- Job: keep a valve's steel stem from rubbing on its steel body, both endways and sideways, over quarter turns.
- Heights run up from the top face of the stem's collar, which is 28 mm across. Above it the shank is 18.8 mm.
- The body has a 28.2 mm bore up to a shoulder at 1.5 mm, then a 21 mm bore up to 5.5 mm, then a 19 mm bore round the shank.
- The collar pushes up. In the shell test, 94.5 bar on the 19 mm seal gives 2.7 kN, and the packing's springs add 2 kN: 4.7 kN in all.
- It is wetted by water, oil or steam at up to 180 °C, can't be greased, and may stand at -30 °C.
- It is slipped over the shank before the stem goes in.
- 3,000 a year.

One turned ring does both jobs: a flange under the shoulder takes the thrust, and a sleeve guides the shank. PTFE runs without grease and stands the steam; the glass-filled grade resists creep.

The flange is 28 mm across and 1.5 mm thick. It bears on the shoulder outside the 21 mm bore: 4,700 N/269 mm² = 17 MPa. The body's bore leaves only 0.1 mm round it, so the PTFE has little room to flow away.

The sleeve's bore is 18.94 mm. That leaves 0.07 mm a side round the shank, less than the 0.1 mm to the steel, so the shank meets PTFE first. The play of 0.14 mm on the diameter is needed in frost: over 50 K the ring shrinks by about 19 × 0.00011 × 50 = 0.1 mm.

The sleeve ends 0.2 mm short of its recess, so that the flange alone carries the load. A small chamfer leads it in.

The model, in build123d:

```python
"""Thrust washer."""

from build123d import *

SHANK_D = 18.8
COLLAR_D = 28
THRUST_T = 1.5
GUIDE_D, GUIDE_L = 21, 4  # the thrust washer's sleeve and the packing guide the shank, clear of all steel
GUIDE_PLAY = 0.14  # the PTFE shrinks by 0.1 in frost


def turned(profile, plane=Plane.XY, mode=Mode.ADD):
    """Revolves (r, z) points about the plane's z. A third number is the radius of the arc to that point, + clockwise."""
    with BuildSketch(Plane.XZ) as section:
        with BuildLine():
            for a, b in zip(profile, [*profile[1:], profile[0][:2]]):
                RadiusArc(a[:2], b[:2], b[2]) if len(b) > 2 else Line(a[:2], b)
        make_face()
    add(plane.location * Solid.revolve(section.sketch.face(), 360, Axis.Z), mode=mode)


GUIDE_R, GUIDE_TOP = (SHANK_D + GUIDE_PLAY) / 2, THRUST_T + GUIDE_L - 0.2
THRUST_WASHER = [(GUIDE_D / 2 - 0.3, GUIDE_TOP), (GUIDE_D / 2, GUIDE_TOP - 0.5), (GUIDE_D / 2, THRUST_T), (COLLAR_D / 2, THRUST_T), (COLLAR_D / 2, 0),
                 (GUIDE_R, 0), (GUIDE_R, GUIDE_TOP)]
profile = THRUST_WASHER

with BuildPart() as part:
    turned(profile)

result = part.part
```
